This plate carries an aircraft's parachute release, 200 a year. The canopy's line ends in a triangular plate that must hold at opening and come free on command after landing.

Origin: the upper face, z up, mm. Two saddles on a spar tube stand on this face, with M3 screws at x ±17.2, y −15 and 32.5.

On the lower face:
- The triangle, 1.9 thick, corners (−15, −8), (15, −8), (0, 30), lies flush. Its corners are rounded, to 2.5 at the heel and 3 at the tip, so the heel is 27.7 wide. It is pulled down with 350 N.
- A keeper, M3 screws at (±7, −13.5), laps its heel by 2.
- A roller holds its tip, on an arm that pivots on a 4 mm screw at (−19, 20). A small M2 stop for the arm stands at (−19.9, 10.9).

Once the roller leaves, the line pulls the tip down and the heel tips upwards over the keeper.

Two servos, bodies 12 × 23 with corners rounded to 1.8, pass through from above, shafts at (−19, −30) and (−19, 59). Each body reaches 17.5 towards −y and 5.5 towards +y; M2 screws lie at −20 and +8.

Everything here depends on positions in one plane and on a recess with sloping walls. So I mill the base from aluminium, from the triangle's side, then turn it over and face it. The plate is 48.8 × 150 × 4 mm.

The triangle lies in a recess 2.2 mm deep, which holds it sideways and leaves it flush with 0.3 mm to spare. The walls slope at 45°, so the freed triangle rides up them and cannot jam. A recess with upright walls could trap it under a slanting pull. Above the heel a window of 29 × 10.7 mm goes right through, because the heel swings upwards as the tip drops.

The servos drop through openings with 0.2 mm of play all round. Their screws, the arm's stop and the keeper's screws are threaded straight into the 4 mm plate, so they need no nuts. Two more openings, clear of the screws, take out weight.

CAD program (build123d, mm):

```python
"""Release base."""

from build123d import *

CUT = Mode.SUBTRACT
ROUTER_R = 1.6


def grown(span, more):
    return span[0] - more, span[1] + more


FLIP = Rot(180, 0, 0)
BASE_X, BASE_HALF, BASE_T = (-28, 20.8), 75, 4
SADDLE_YS = (-15, 32.5)
SADDLE_LEG_X = 17.2
SADDLE_BOLTS = [Pos(x, y, -BASE_T) * FLIP for x in (-SADDLE_LEG_X, SADDLE_LEG_X) for y in SADDLE_YS]
SERVO_X, LATCH_Y, RELEASE_Y = -19, -30, 59
BAY_SERVOS = [Pos(SERVO_X, y, 0) * Rot(0, 0, 90) * FLIP for y in (LATCH_Y, RELEASE_Y)]
BAY_SERVO_BODY, BAY_SERVO_LUGS = (-17.5, 5.5, 6), [Pos(x, 0, -2) * FLIP for x in (-20, 8)]
PIVOT_WASHER_T = 0.8
SWING = Pos(SERVO_X, 20, -BASE_T - PIVOT_WASHER_T)  # the lock arm's pivot, on its upper face
LOCK_ARM_W = 9
SWING_PIN_D = 4
SWING_LIMIT = 40
SWING_STOP = Pos(0, 0, PIVOT_WASHER_T) * SWING * Rot(0, 0, SWING_LIMIT) * Pos(-6.5, -LOCK_ARM_W / 2 - 1.9, 0) * FLIP
BRIDLE_OUTLINE = [(-15, -8), (15, -8), (0, 30)]
RECESS_DEPTH, RECESS_DRAFT = 2.2, 45  # the freed plate rides up the recess's walls
HEEL_WINDOW = (-14.5, 14.5), (-9.2, 1.5)  # its heel swings through this as it tips over the keeper
KEEPER_BOLTS = [Pos(x, -13.5, -BASE_T) for x in (-7, 7)]


def oblong(xs, ys, radius=0.0, more=0.0):
    """A rectangle between two x and two y, larger by more all round."""
    (x0, x1), (y0, y1) = grown(xs, more), grown(ys, more)
    with BuildSketch() as sketch:
        with Locations(((x0 + x1) / 2, (y0 + y1) / 2)):
            RectangleRounded(x1 - x0, y1 - y0, radius + more) if radius else Rectangle(x1 - x0, y1 - y0)
    return sketch.sketch


def rounded_polygon(points, radii, more=0.0):
    with BuildSketch() as sketch:
        Polygon(*points, align=None)
        for point, radius in zip(points, radii):
            if radius:
                fillet(sketch.vertices().sort_by_distance(point)[0], radius)
        if more:
            offset(amount=more)
    face = sketch.face()
    return face if face.normal_at().Z > 0 else -face


def discs(centres, diameter):
    with BuildSketch() as sketch:
        with Locations(*centres):
            Circle(diameter / 2)
    return sketch.sketch


def through(*sketches, mode=CUT):
    """Cuts plan outlines through the piece in hand, or keeps what lies inside them."""
    for sketch in sketches:
        extrude(sketch, 120, both=True, mode=mode)


def base_outline():
    return oblong(BASE_X, (-BASE_HALF, BASE_HALF), 4)


def base_windows():
    x0, x1, half = BAY_SERVO_BODY
    servos = [oblong(grown((SERVO_X, SERVO_X), half), (y + x0, y + x1), ROUTER_R, 0.2) for y in (LATCH_Y, RELEASE_Y)]
    return [*servos, oblong((-7, 13), (-66, -24), 4), oblong((-7, 13), (42, 68), 4), oblong(*HEEL_WINDOW, ROUTER_R)]


def bridle_outline(tip=3):
    return rounded_polygon(BRIDLE_OUTLINE, [2.5, 2.5, tip])


def recess_floor():
    return bridle_outline(ROUTER_R)


BAY_SERVO_BOLTS = [servo * lug for servo in BAY_SERVOS for lug in BAY_SERVO_LUGS]

with BuildPart() as part:
    extrude(base_outline(), -BASE_T)
    extrude(Pos(0, 0, RECESS_DEPTH - BASE_T) * recess_floor(), RECESS_DEPTH, dir=(0, 0, -1), taper=-RECESS_DRAFT, mode=CUT)
    through(*base_windows())
    for places, diameter in ((SADDLE_BOLTS, 3.4), ([*BAY_SERVO_BOLTS, SWING_STOP], 2), (KEEPER_BOLTS, 3), ([SWING], SWING_PIN_D)):
        through(discs([(place.position.X, place.position.Y) for place in places], diameter))

result = part.part
```
